This part holds the rear ball of a small toy rover and joins it to the body. The ball is 22 mm across and must roll freely in any direction. Heights are from its centre.

The underside of the tray is at 41 mm. Above it come 0.6 mm of card, a 5 mm plastic board with 5.7 mm sockets, and the 0.6 mm card floor of a cargo box, which this part must also locate. All have four holes, 6.8 mm from the ball's axis to the front, rear, left and right; those in the card are wider.

A separate ring keeps the ball in. It seats against the cup at -1 mm, inside a 25.3 mm bore that ends at 1 mm. Its three fingers hook inward to a 12.65 mm radius, with their catch faces at 8.15 mm; between that bore and the hooks they leave a 13.35 mm radius free. The ball carries about 1 N. A child presses the cup in by hand, with 100 N at most. 50,000 a year, used on indoor floors.

The ball sits 41 mm below the tray, so the cup is really a hollow column, 42 mm tall and 25 mm across with 1.2 mm walls. ABS is stiff enough for 1 N and lets the pegs spring. It is injection moulded, parted at the ledge.

The ball does not rub on the whole cup. Two crossed walls inside make four ribs, cut to a sphere 0.04 mm larger in radius than the ball, and only these bear on it.

Outside, the wall widens by 0.7 mm in radius from the mouth to a ledge at 8 mm. The ring's fingers ride up this slope and snap over it with 0.15 mm to spare.

Four hollow pegs stand on top. They are 5.79 mm across, 0.09 mm tight in the board, and slit 3.4 mm wide so that all four give together. They grip only over their first 3 mm. The rest tapers, and at 7.4 mm long it reaches through the cargo box's floor to locate it.

The part in CadQuery (millimetres):

```python
"""Caster cup. About the ball's centre: a column with four ribs that bear on the ball, and four pegs that reach into the cargo box."""

import math
import cadquery as cq

PITCH = 6.8                      # socket grid
SOCKET_D = 5.7
TIGHT = 0.09
PEG_D = SOCKET_D + TIGHT
PEG_BORE = 3.8                   # the pegs are hollow and slit, so that they spring; these four have the wider slit below
DECK_SLIT = 3.4                  # in the pegs that go into a mounting board four at a time
LEAD_IN = 0.3
DRAFT = 1
CARD = 0.6
FLOOR_Z = 52
DECK_T = 5
BALL_D, CUP_WALL, CUP_PLAY = 22, 1.2, 0.3
CUP_MOUTH = -1
LEDGE_Z = 8
CUP_R = BALL_D / 2 + CUP_PLAY + CUP_WALL
LEDGE_W = 0.7
CASTER_PEGS = ((PITCH, 0), (-PITCH, 0), (0, PITCH), (0, -PITCH))
FOOT_L = 3

SLOPE = math.tan(math.radians(DRAFT))


def turned(profile):
    """A half section (r, z) revolved about z."""
    return cq.Workplane("XZ").polyline(profile).close().revolve(360, (0, 0), (0, 1))


def peg(length, slit):
    """Stands on z = 0. It grips over a foot's length; what is longer tapers, and only locates."""
    r, bore, lean, nose = PEG_D / 2, PEG_BORE / 2, length * SLOPE * 0.7, length - LEAD_IN
    flank = [(r, nose)] if nose <= FOOT_L else [(r, FOOT_L), (r - 0.15, nose)]
    pin = turned([(0, -0.5), (r, -0.5), *flank, (flank[-1][0] - LEAD_IN, length), (bore, length), (bore - lean, 0.2), (0, 0.2)])
    gap = (
        cq.Workplane("XZ")
        .polyline([(slit / 2 - lean, 0.2), (slit / 2, length), (-slit / 2, length), (lean - slit / 2, 0.2)])
        .close()
        .extrude(PEG_D, both=True)
    )
    return pin.cut(gap)


top, inner = FLOOR_Z - BALL_D / 2, BALL_D / 2 + CUP_PLAY
outer, mouth, lean = CUP_R, CUP_MOUTH, top * SLOPE

cup = turned([(inner, mouth), (outer - LEAD_IN, mouth), (outer, mouth + LEAD_IN), (outer + LEDGE_W, LEDGE_Z), (outer - LEDGE_Z * SLOPE, LEDGE_Z),
              (outer - lean, top), (0, top), (0, top - CUP_WALL), (inner - lean, top - CUP_WALL)])

rib = (
    cq.Workplane("XY")
    .workplane(offset=5)
    .rect(2 * inner - 0.1, 1)
    .workplane(offset=top - 1 - 5)
    .rect(2 * inner - 0.1, 1.7)
    .loft(ruled=True)
)
for turn in (45, 135):
    cup = cup.union(rib.rotate((0, 0, 0), (0, 0, 1), turn))

cup = cup.cut(cq.Workplane("XY").sphere(BALL_D / 2 + 0.04))

foot = peg(2 * CARD + DECK_T + 1.2, DECK_SLIT)
for x, y in CASTER_PEGS:
    cup = cup.union(foot.translate((x, y, top)))

result = cup
```
